Two runners let a 500 g training quadcopter land on short grass with some forward speed. Each is held by two legs. Datum: midway between the legs, on the runner's axis, nose toward -x.

- The legs have round eyes, 5.3 mm in bore and 4 mm wide, at x = ±36. The runner is pushed through both from the front and glued.
- The axis lies 4.25 mm above a flat floor.
- In a level hard landing one runner takes 49 N. When the craft comes down tail first, all of it may act on the rear end.
- The front must ride over grass and small bumps.
- It is used outdoors in dry weather, and trainees handle it.
- 600 a year.

The eyes call for a round rod of 5 mm. It is 6061-T6 aluminium, bent once and anodised.

The tail ends at x = 80, 42 mm behind the rear eye. With all 49 N there, the rod sees 49 x 42 / 12.27 mm³ = 168 MPa, against a yield of about 275. A 4 mm rod would reach about 330 MPa and stay bent.

The front turns up through 65° at a radius of 22 mm and ends in a 5 mm straight, 17 mm above the run, so it slides over grass. The bend starts at x = -71, well ahead of the front eye. Everything behind it is straight, so the rod passes through both eyes tail first. Both ends have a 0.8 mm chamfer, which leads the rod into the eyes and leaves no sharp edge.

The model, in build123d:

```python
"""Skid."""

from build123d import *

SKID_D, SKID_TAIL, SKID_BEND_X, SKID_R, SKID_SWEEP, SKID_TIP, SKID_CHAMFER = 5, 80, -71, 22, 65, 5, 0.8

with BuildPart() as skid:
    with BuildLine(Plane.XZ) as path:
        run = Line((SKID_TAIL, 0), (SKID_BEND_X, 0))
        bend = JernArc(run @ 1, run % 1, SKID_R, -SKID_SWEEP)
        Line(bend @ 1, bend @ 1 + (bend % 1) * SKID_TIP)
    with BuildSketch(Plane.YZ.offset(SKID_TAIL)):
        Circle(SKID_D / 2)
    sweep(path=path.wire())
    chamfer(skid.faces().filter_by(GeomType.PLANE).edges(), SKID_CHAMFER)

result = skid.part
```
